- Job: takes the press's index drive into a turning die holder, and keeps the turning body from lifting out of its fixed flange.
- Datum: turret face, height 0, and the turning axis.
- Two dogs rise to height 5 mm at 90 and 270°. They need notches 22 mm wide, reaching in to radius 38.5 mm with 5.5 mm corners. Torque is 10 N m.
- Body above: underside at height 6.5 mm, 67 to 95.96 mm across. It has M4 threads on an 83 mm circle at 40, 130, 220 and 310°, and 5 mm dowels on an 80 mm circle at 0 and 180°, standing 4.5 mm down. The dowels must not shake out.
- Fixed bronze bush, bore 96 mm, end at height 6.53 mm: takes the rebound.
- Flange bore round it: 101 mm.
- Lock blade at 240°: 11 mm wide, inner face at radius 44.1 mm; it slides up and must not twist.
- Slugs 34 mm across fall through.
- Quantity: 300 a year.

Dogs, lock blade and bush all rub on this ring, so it is nitrided 42CrMo4, turned from hollow bar, milled and ground.

It is 100 mm outside, 67 mm inside and 6 mm thick, and sits 0.5 mm above the turret. Its outer 2 mm runs under the bush and takes the rebound.

Each dog pushes with about 10,000 / (2 x 44) = 114 N, so the 5 mm web behind its notch is ample. The lock's notch is 12.5 mm wide with its floor at 44 mm radius. The 0.1 mm gap lets the blade twist by only about 1°.

Dowels carry the torque and countersunk M4 screws hold the ring up. The dowel seats are 5.03 mm, reamed 4.8 mm deep from above. Below that the hole narrows to 4.5 mm, which traps the dowels. One seat is 0.4 mm longer, to allow for errors in their spacing.

The top edges are broken by only 0.2 mm, to keep width under the bush.

The part in build123d (millimetres):

```python
"""Drive ring. Its underside is at z = 0 here, which is height 0.5 above the turret face."""

from math import cos, radians, sin
from build123d import *

RING_D = 100
RING_BORE = 67
RING_T = 6
DOG_ANGLE, DOG_W, DOG_FLOOR, DOG_R = 90, 22, 38.5, 5.5
NOTCH_W, NOTCH_FLOOR, NOTCH_R = 12.5, 44, 1.1  # round corners
RING_SCREW_CIRCLE, RING_SCREW_START, RING_SCREWS = 83, 40, 4
RING_SCREW_HOLE = 4.5
RING_SINK_D = 9.4
DOWEL_CIRCLE, DOWEL_VENT, DOWEL_MOUTH = 80, 4.5, 6
DOWEL_SLIP = 5.03
DOWEL_REAM = 4.8
DOWEL_SLOT = 0.4  # one seat in the ring is so much longer, for the spacing of the dowels
LOCK_ANGLE = 240
EDGE = 0.5
BREAK = 0.2
OUTWARD = (Align.MIN, Align.CENTER)


def polar(radius, angle):
    return radius * cos(radians(angle)), radius * sin(radians(angle))


RING_SCREWS_AT = [polar(RING_SCREW_CIRCLE / 2, RING_SCREW_START + i * 360 / RING_SCREWS) for i in range(RING_SCREWS)]
DOWELS_AT = [(DOWEL_CIRCLE / 2, 0), (-DOWEL_CIRCLE / 2, 0)]


def facing_down(x, y, z):
    return Location((x, y, z), (180, 0, 0))


with BuildPart() as ring:
    with BuildSketch():
        Circle(RING_D / 2)
        Circle(RING_BORE / 2, mode=Mode.SUBTRACT)
        with PolarLocations(DOG_FLOOR, 2, DOG_ANGLE):  # for the two dogs of the machine's index drive
            RectangleRounded(DOG_W, DOG_W, DOG_R, align=OUTWARD, mode=Mode.SUBTRACT)
        with PolarLocations(NOTCH_FLOOR, 1, LOCK_ANGLE):  # for the lock bolt's blade
            RectangleRounded(NOTCH_W, NOTCH_W, NOTCH_R, align=OUTWARD, mode=Mode.SUBTRACT)
    extrude(amount=RING_T)
    chamfer(ring.edges().group_by(Axis.Z)[0], EDGE)
    chamfer(ring.edges().group_by(Axis.Z)[-1], BREAK)  # the top runs under the end of the bush
    with Locations(*[facing_down(x, y, 0) for x, y in RING_SCREWS_AT]):
        CounterSinkHole(RING_SCREW_HOLE / 2, RING_SINK_D / 2, counter_sink_angle=90)
    with Locations(*[facing_down(x, y, 0) for x, y in DOWELS_AT]):
        CounterSinkHole(DOWEL_VENT / 2, DOWEL_MOUTH / 2, counter_sink_angle=90)
    with Locations(*[(x, y, RING_T) for x, y in DOWELS_AT]):  # reamed short of the mouth, so that the dowels cannot shake out
        CounterSinkHole(DOWEL_SLIP / 2, DOWEL_MOUTH / 2, DOWEL_REAM, 90)
    with BuildSketch(Plane.XY.offset(RING_T)), Locations(DOWELS_AT[0]):
        SlotCenterToCenter(DOWEL_SLOT, DOWEL_SLIP)
    extrude(amount=-DOWEL_REAM, mode=Mode.SUBTRACT)

result = ring.part
```
